The last joint of a robot arm turns the tool. Design the flange between its reducer and the tool plate; 300 a year.

Reducer side: an output ring with a 52 mm bore and 16 M3 threads on 62 mm. Its grease must stay in. The fast input starts 12 mm behind the ring's face, and the 98 mm housing begins level with that face and stands still.

Tool side: a 63 mm plate with a 24 mm centring bore, eight M4 clearance holes on 47 mm, and a 4 mm dowel at a radius of 20 mm, midway between two of those holes, that sets its direction. The plate must lie flat.

A hollow shaft, 15.4 mm outside and 13 inside, has to be fixed in the centre and turn with it. Peak torque is 113 N m. Face to face, stay under 18 mm, because length here adds to the tool's lever.

Grease decides where holes may go. A 7 mm boss enters the reducer's bore with an O-ring in a groove, and inside that ring no hole passes through but the one that the shaft fills. The M3 screws lie outside it. The eight M4 threads lie inside, so they are blind: 12 mm of thread in a body 22 mm deep.

Face to face the flange is 15 mm. The M3 heads are sunk 3.5 mm, since the tool plate covers part of them. A 5 mm pilot centres the plate, and a reamed hole takes the dowel. The shaft is pressed into a 15.37 mm bore. The outside is 96 mm and stops 1 mm short of the housing.

At 113 N m and a friction of 0.15, each M4 screw must clamp with 113 / (8 x 0.15 x 0.0235) = 4.0 kN. A 12.9 screw gives up to 7 kN, and 10 mm of its thread would hold about 16 kN even in 6061. It is the M3 heads that ask for 7075: a 12.9 screw tightened to 4 kN bears on a 5.07 mm face round a 3.4 mm hole, and presses on these 11.1 mm2 with about 360 MPa. 6061 yields at 276, 7075 at about 500. The flange is turned from bar, drilled from the tool side and painted on its rim and on the face outside the tool plate. Seats, fits and holes are masked, since a coat there would jam the pilot and let the screws go slack.

CAD program (build123d, mm):

```python
"""Spin flange. The output of the arm's last joint, to which the tool plate is screwed from outside.
z = 0 is the face under the tool plate, and z runs toward the reducer, whose ring meets the flange at z = 15."""

import math
from types import SimpleNamespace as Sizes
from build123d import *

PITCH = {2.5: 0.45, 3: 0.5, 4: 0.7, 5: 0.8, 6: 1, 8: 1.25, 12: 1.75}
TAP_DRILL = {2.5: 2.05, 3: 2.5, 4: 3.3, 5: 4.2, 6: 5, 8: 6.8, 12: 10.2}
CLEARANCE = {2.5: 2.9, 3: 3.4, 4: 4.5, 5: 5.5, 6: 6.6, 8: 9, 12: 13.5}
COUNTERBORE = {2.5: 5, 3: 6.5, 4: 8, 5: 10, 6: 11, 8: 15}
SLIP = 0.04
PRESS = 0.03
BEARING_GRIP = 0.015  # on the diameter: the dowel's interference in its hole
LEAD_IN = 0.5
DRILL_POINT = 118
BAND_T, BAND_GAP, BAND_STRETCH = 2.5, 1, 0.02  # BAND_GAP parts the rim from the housing; the other two don't shape this flange
PILOT_LEN = 5
BOSS = 7
BEARING_W = 7
SHIELD_T = 12
SHIELD_PILOT = 6
RING_H = 4
READ_GAP = 1.4
BOARD_POST, PLATE_POST, BOARD_T, CABLE_PLATE_T = 28, 14, 1.6, 1.5
GROOVE_W = 2
GROOVE_DEPTH = 1.2
RING_HUB_GRIP = 9
SHAFT_STEP = 0.6


def bolts(count, circle, m, length=0, start=None):
    """A bolt circle. Unless told otherwise, the holes straddle the x axis."""
    return Sizes(count=count, circle=circle, m=m, length=length, start=180 / count if start is None else start)


def joint_sizes(**given):
    """One size of joint, with the heights of its stack."""
    j = Sizes(**given)
    j.neck = j.flange_t  # the housing begins where the output flange meets the reducer
    j.band_d = j.d - 2
    j.rim_d = j.band_d - 2 * BAND_T
    j.band_bore = math.floor(j.rim_d * (1 - BAND_STRETCH))
    j.gear_top = j.flange_t + j.gear_len
    j.web_top = j.gear_top + j.web
    j.wave_at = j.flange_t + 12
    j.nose_at = j.wave_at + 8
    j.floor = j.web_top + 3
    j.front_bearing_at = j.floor - BEARING_W - 0.5
    j.stator_at = j.floor + 1
    j.shield_at = j.stator_at + j.stator_len + 1
    j.barrel_top = j.shield_at + SHIELD_PILOT
    j.shield_top = j.shield_at + SHIELD_T
    j.rear_bearing_at = j.shield_top - BEARING_W
    j.board_at = j.shield_top + BOARD_POST
    j.plate_at = j.board_at + BOARD_T + PLATE_POST
    j.boss_at = j.plate_at + CABLE_PLATE_T + j.cap_post
    j.motor_ring_at = j.board_at - READ_GAP - RING_H
    j.output_ring_at = j.board_at + BOARD_T + READ_GAP
    j.tube_top = j.output_ring_at + RING_HUB_GRIP
    return j


WRIST_END = Sizes(name="Wrist", tube_d=16, tube_bore=13, shaft_bore=18, seal=(22, 3), bearing=("6805", 25, 37), hub_seat=23,
                  ring_seat=20, ring_d=34, pole_pairs=32, tracks=(30.56, 23.36), board_d=76, board_hole=3.2, posts=bolts(3, 66, 3), post_af=5.5,
                  heat=(33.2, 8, 25), socket_r=23.5, core_d=2.5, bus_d=4, motor_lead_d=4, comb=(22, 18), comb_hole=17, riser_r=40.5, shim_d=28, feeds=1,
                  connectors=dict(power="Wrist power", motor="Wrist motor", bus="Bus", brake="Brake", outlet="Sensor"))
SMALL = joint_sizes(
    name="Small", end=WRIST_END, d=98, wall=4.5, axis_z=95, port=64, port_web=16, top=190, step=47, bulge=16, seam=150, slant=19, cap_r=6,
    pilot=24, dowel=(4, 10), dowel_r=20, studs=bolts(8, 81, 5, 18), rim_bolts=bolts(6, 60, 6, 16), thread=11.5,
    hub_d=70, rim_t=5, flange_t=15, seal_w=7, web=10, web_bore=56,
    gear_size=20, gear_d=90, gear_len=34, gear_ring=22, gear_out=72, gear_bore=52, wave_len=12,  # after SHG-20-2SH, its lengths
    ring_bolts=bolts(12, 84, 3, 30), out_bolts=bolts(16, 62, 3, 16), wave_bolts=bolts(4, 28, 3, 10),
    carrier_d=86, barrel_d=72, carrier_bolts=bolts(4, 79, 3, 12, 0), shield_bolts=bolts(3, 66, 3, 12, 0),
    stator_d=60, stator_bore=40, stator_len=46, rotor_bore=30, bearing=("6807", 35, 47),
    brake_d=58, brake_bolts=bolts(3, 50, 3, 25, 30), cap_post=16, watts=400, motor_nm=1.3, brake_nm=1.5, grams=(420, 300, 90, 400, 120, 220, 50))
SPIN_BOLTS = bolts(8, 47, 4, 20)
Z = Vector(0, 0, 1)
CUT = Mode.SUBTRACT


def sin(a):
    return math.sin(math.radians(a))


def cos(a):
    return math.cos(math.radians(a))


def tan(a):
    return math.tan(math.radians(a))


def polar(r, angle, z=0):
    return Vector(r * cos(angle), r * sin(angle), z)


def around(b, z=0, plane=Plane.XY):
    """The centres of a bolt circle."""
    return [plane.from_local_coords(polar(b.circle / 2, b.start + 360 * k / b.count, z)) for k in range(b.count)]


def outline(points, plane=Plane.XY):
    with BuildSketch(plane) as sketch:
        with BuildLine():
            Polyline(*points, close=True)
        make_face()
    return sketch.sketch


def half_section(points):
    """Radius and height, to be revolved about z."""
    return outline(points, Plane.XZ)


def stepped(steps, side, lead=LEAD_IN):
    """The contour of a turned outside (side 1) or bore (-1) from (height, diameter) steps, each outer corner with its lead-in."""
    points = []
    for k, ((z0, d), (z1, after)) in enumerate(zip(steps, steps[1:])):
        before = steps[k - 1][1] if k else None
        c0, c1 = (lead if other is None else max(0, min(lead, side * (d - other) / 2)) for other in (before, after))
        points += [(d / 2 - side * c0, z0), (d / 2, z0 + c0), (d / 2, z1 - c1), (d / 2 - side * c1, z1)]
    return [p for k, p in enumerate(points) if k == 0 or math.dist(p, points[k - 1]) > 1e-6]


def turned(outside, bore, lead=LEAD_IN):
    return half_section(stepped(outside, 1, lead) + stepped(bore, -1, lead)[::-1])


def drilled(spots, way, d, depth, **more):
    """Holes that enter at the spots and run along the way."""
    return Sizes(**{**dict(spots=[Vector(p) for p in spots], way=way, d=d, depth=depth, through=True, tap=0, ream=0, size_depth=depth, sink=None, cone=0), **more})


def cleared(spots, way, m, depth, sunk=False):
    return drilled(spots, way, CLEARANCE[m], depth, sink=(COUNTERBORE[m], m + 0.5) if sunk else None)


def tapped(spots, way, m, depth, through=False):
    return drilled(spots, way, TAP_DRILL[m], depth if through else depth + math.ceil(4 * PITCH[m]) / 2, tap=m, size_depth=depth, through=through)


def reamed(spots, way, d, depth, through=False):
    return drilled(spots, way, round(d) - 0.2, depth if through else depth + 1, ream=d, size_depth=depth, through=through)


def make_holes(*sets):
    """Cuts sets of holes into the piece that is being built."""
    for h in sets:
        r = (h.tap or h.ream or h.d) / 2
        mouth = [(h.sink[0] / 2, 0), (h.sink[0] / 2, -h.sink[1]), (r, -h.sink[1])] if h.sink else [(h.cone / 2, 0), (r, r - h.cone / 2)] if h.cone else [(r, 0)]
        rest = [(h.d / 2, -h.size_depth), (h.d / 2, -h.depth)] if h.size_depth < h.depth else []
        end = [*rest, (0, -h.depth - (0 if h.through else h.d / 2 / tan(DRILL_POINT / 2)))]
        tool = Solid.revolve(half_section([(0, 0), *mouth, (r, -h.size_depth), *end]).face(), 360, Axis.Z)
        with Locations(*[Location(Plane(p, z_dir=-h.way)) for p in h.spots]):
            add(tool, mode=CUT)


def flange_steps(j, *outside):
    top = j.flange_t + BOSS
    return ([(-PILOT_LEN, j.pilot - SLIP), *outside, (j.flange_t, j.gear_bore - SLIP), (top, None)],
            [(-PILOT_LEN, j.end.tube_bore), (-2, j.end.tube_d - SHAFT_STEP - PRESS), (top, None)])


def end_flange_steps(j):
    return flange_steps(j, (0, j.band_d), (j.neck - BAND_GAP, j.hub_d))


def flange_groove(j):
    """Height, width and root diameter of the groove for the O-ring in the circular spline."""
    return j.flange_t + 2.5, GROOVE_W, j.gear_bore - 2 * GROOVE_DEPTH


def add_groove(z, width, root, outer):
    revolve(half_section([(root / 2, z), (outer / 2, z), (outer / 2, z + width), (root / 2, z + width)]), Axis.Z, mode=CUT)


def dowel_seat(j):
    """Holds the dowel that sets the tool plate's direction."""
    dowel, length = j.dowel
    return reamed([(j.dowel_r, 0, 0)], Z, dowel - BEARING_GRIP, length / 2)


def output_flange_holes(j):
    return [cleared(around(j.out_bolts), Z, j.out_bolts.m, j.flange_t, True), dowel_seat(j), cleared(around(j.studs), Z, j.studs.m, j.rim_t)]


def spin_flange_holes():
    return [*output_flange_holes(SMALL)[:2], tapped(around(SPIN_BOLTS), Z, SPIN_BOLTS.m, SMALL.thread + 0.5)]


j = SMALL
steps = end_flange_steps(SMALL)
holes = spin_flange_holes()

with BuildPart() as flange:
    revolve(turned(*steps), Axis.Z)
    add_groove(*flange_groove(j), j.gear_bore)
    make_holes(*holes)

result = flange.part
```
